Cooling air for an outdoor cabinet enters through louvres in the door and then passes an insect mesh and a fleece mat. This cover holds both against the door's inner face. Datum: the door's inner face, at the cover's centre; y up.

1. Louvres lie within x = ±124 mm, from y = −18 down to mouths at y = −74 mm. Water caught by the mat must leave through the lowest ones.
2. Five tapped M4 posts, 15 mm high, stand at x = ±142, y = ±47 and at x = 0, y = −63.
3. Foam 6 mm thick lies under the cover's rim and should be squeezed by 2.3 mm.
4. Mesh 0.4 mm and mat 10 mm lie on the foam's inner edge.
5. Air flow 11 l/s, with little resistance.
6. Door bars limit the width to 380 mm.
7. The mat is changed on site by removing this part.

Yearly need: 1,500.

A shallow tray, 320 × 150 mm, covers the louvres, the posts and the mat. Over the foam's inner edge it leaves 8.6 mm for the 10 mm mat; mat and foam are soft and take up the 1.4 mm, which grips the mat's edge. It rests on the 15 mm posts, and its 12.5 mm depth leaves 3.7 mm under the rim. The 6 mm foam is squeezed by the 2.3 mm asked for, whatever force the screws are given.

Its low flange lies level with the lowest louvres' mouths. The corners are welded shut, so water from the mat collects on that flange and leaves only by the louvres.

Twenty-one windows of 29 mm, in seven columns and three rows, open 177 cm². At 11 l/s the air moves through them at only 0.6 m/s, while the 7 mm bars between them hold the mat.

The material is 1.2 mm DC01. One square tool on a turret punch makes all the windows, then a press brake folds the rim, and powder follows the corner welds. Screw holes are 5.3 mm for M4, to suit posts that are welded on.

CAD program (CadQuery, mm):

```python
"""Filter cover. Its corners are welded shut: what drips from the mat can only leave by the lowest louvres.

Origin in the middle of the face towards the cabinet; y up, z towards the door, whose inner face is at z = 16.2.
"""

import cadquery as cq

T = 1.2  # skins, bent to an inside radius of one thickness
BEND = 2 * T
SEAM = 0.2  # root gap of butt and corner welds
GASKET_T = 6
SQUEEZE = 2.3
COVER_W = 320
COVER_H = 150
COVER_IN = 15
WINDOW, WINDOW_PITCH, WINDOWS = 29, 36, (7, 3)
COVER_SCREWS = [(x, y) for x in (-142, 142) for y in (-47, 47)] + [(0, -63)]
M4_LOOSE = 5.3
ON = (True, True, False)


def channel(width, height):
    """Closed outline of a bent channel, standing on the x axis."""
    x = width / 2
    return (
        cq.Workplane("XZ")
        .moveTo(-x, height)
        .lineTo(-x, BEND)
        .tangentArcPoint((BEND, -BEND))
        .lineTo(x - BEND, 0)
        .tangentArcPoint((BEND, BEND))
        .lineTo(x, height)
        .lineTo(x - T, height)
        .lineTo(x - T, BEND)
        .tangentArcPoint((-T, -T))
        .lineTo(BEND - x, T)
        .tangentArcPoint((-T, T))
        .lineTo(T - x, height)
        .close()
    )


def tray(width, height, depth):
    """Open towards +z, its flanges corner to corner."""
    dish = cq.Workplane("XY")
    for turn, across, along in ((0, width, height), (90, height, width)):
        flanges = (
            cq.Workplane("XY", origin=(0, 0, BEND))
            .rarray(across - T, 1, 2, 1)
            .box(T, along - BEND - SEAM, depth - BEND, centered=ON)
        )
        sheet = channel(across, depth).extrude(along / 2 - BEND, both=True).union(flanges)
        sheet = sheet.rotate((0, 0, 0), (0, 0, 1), turn)
        dish = sheet if turn == 0 else dish.union(sheet)
    return dish


windows = (
    cq.Workplane("XY")
    .rarray(WINDOW_PITCH, WINDOW_PITCH, *WINDOWS)
    .rect(WINDOW, WINDOW)
    .extrude(T)
)
screws = cq.Workplane("XY").pushPoints(COVER_SCREWS).circle(M4_LOOSE / 2).extrude(T)

cover = tray(COVER_W, COVER_H, COVER_IN + T - GASKET_T + SQUEEZE).cut(windows).cut(screws)

result = cover
```
